Two uprights carry the front of a diesel engine on its rubber mounts, one on each side. Please design this upright; at 300 sets we need 600 a year.

Heights are from the crank axis, distances outward from the crank's vertical plane, and lengthwise positions from the mount's centre.

The engine block has a flat side face 180 mm out, with four tapped M12 holes 35 mm to either side of the mount's centre, at heights of -5 and -55 mm. At its lower end the upright joins a sole plate whose top is at -260 mm. That plate is 120 mm long along the engine and reaches from 170 to 310 mm out. The mount bears under it at -280 mm, centred 240 mm out, and carries up to 4 kN of weight.

During transport at 0.8 g sideways, each mount can push with 3.2 kN in either direction. The engine's vibration and some oil are always present.

The sideways push at the mount decides this part, since it bends the upright about the lower bolts. I use a plain 20 mm plate of S235, 120 mm wide and 280 mm high, cut by laser. The four 13.5 mm holes are drilled. It is welded to the sole and coated with it.

The lever from the mount's top to the lower bolts is 280 - 55 = 225 mm, so 3.2 kN gives 720 N m. The weight, 4 kN at 50 mm from the plate's middle, adds 200 N m when the push is outward, which makes 920 N m. Between the two holes 93 x 20 mm of section remains, and the stress is 148 MPa. Plate this thick yields at 225 MPa. A 12 mm plate would reach 419 MPa and stay bent.

The width equals the sole's, which gives the weld its full length. The plate lies flat on the block and stands 180 to 200 mm out, so 10 mm of the sole is left on the engine side for a fillet. It needs no bend or rib.

The model, in build123d:

```python
"""Front foot."""

from functools import cache
from build123d import *

CLEAR = {3: 3.4, 4: 4.5, 5: 5.5, 6: 6.6, 8: 9, 10: 11, 12: 13.5, 16: 17.5}
AXIS_Z = 525
BEARER_Z = 170
MOUNT_H = 75
FOOT_Z = BEARER_Z + MOUNT_H
FRONT_HOLES = [(x, z) for x in (-35, 35) for z in (-55, -5)]
FOOT_T = 20
FOOT_W = 120
ADD = Mode.ADD
CUT = Mode.SUBTRACT
Y = Vector(0, 1, 0)


def block(x, y, z, mode=ADD, r=0):
    """A block between the limits x, y and z, all its edges rounded by r."""
    x, y, z = sorted(x), sorted(y), sorted(z)
    box = Solid.make_box(x[1] - x[0], y[1] - y[0], z[1] - z[0], Plane((x[0], y[0], z[0])))
    add(box.fillet(r, box.edges()) if r else box, mode=mode)


def bosses(d, places, way, length, mode=ADD):
    add([Solid.make_cylinder(d / 2, length, Plane(p, z_dir=way)) for p in places], mode=mode)


def holes(d, places, way, depth):
    bosses(d, places, way, depth, CUT)


def on_y(y, spots):
    return [(x, y, z) for x, z in spots]


@cache
def make_front_foot():
    """Carries the block; from its seat, at the height of the crank"""
    with BuildPart() as part:
        block((-FOOT_W / 2, FOOT_W / 2), (-FOOT_T, 0), (FOOT_Z + FOOT_T - AXIS_Z, 20))
        holes(CLEAR[12], on_y(0, FRONT_HOLES), -Y, FOOT_T)
    return part.part


result = make_front_foot()
```
